Forty times a year, a robot's cast base needs its 260 mm cable opening closed from below. The closing face lies 20 mm above the base's feet, in a recess 314 mm across and 10 mm deep; between the feet, the plate that the base stands on rises 2 mm. The face has eight M6 threads on a 284 mm circle, and is sealed by a flat rubber gasket that is 0.8 mm thick when squeezed. The part must also hold a drain grommet, made for a 13 mm hole in 3 mm sheet, and keep out coolant splashes; it carries no other load.

With no load beyond the gasket's squeeze, a flat disc is enough. It is laser-cut from 3 mm S235, the thickness that the drain grommet grips, and painted against coolant.

The disc is 304 mm across. That leaves 5 mm all round in the recess, so it drops in without fitting, and covers a sealing land 22 mm wide. Eight 6.6 mm holes on the 284 mm circle put the screws near the middle of that land, about 109 mm apart, to press the gasket evenly.

Gasket, sheet and 6 mm screw heads take 9.8 of the 18 mm between the closing face and the plate below, so nothing touches that plate. The 13 mm drain hole is in the centre. The sheet is flat, so a thin film of water can stay on it; only what collects deeper finds the drain.

The part in FreeCAD (millimetres):

```python
"""Bottom cover, drawn upside down: z = 0 lies on the gasket, and the screw heads bear on z = 3."""

import math
import FreeCAD as App
import Part
from FreeCAD import Vector

CLEARANCE = {6: 6.6}  # ISO 273 medium


def polar(radius, angle):
    return radius * math.cos(math.radians(angle)), radius * math.sin(math.radians(angle))


def ring(d, count, z=0):
    """Places on a circle: that many, evenly spaced from half a step."""
    return [Vector(*polar(d / 2, (k + 0.5) * 360 / count), z) for k in range(count)]


BOTTOM_D = 304
BOTTOM_SHEET = 3
BOTTOM_SCREWS = ring(284, 8)
DRAIN = (13, 5, BOTTOM_SHEET)  # hole, bore, length

cover = Part.makeCylinder(BOTTOM_D / 2, BOTTOM_SHEET)
holes = [Part.makeCylinder(DRAIN[0] / 2, BOTTOM_SHEET + 2, Vector(0, 0, -1))]
for place in BOTTOM_SCREWS:
    holes.append(Part.makeCylinder(CLEARANCE[6] / 2, BOTTOM_SHEET + 2, place - Vector(0, 0, 1)))

result = cover.cut(holes)
Part.show(result)
```
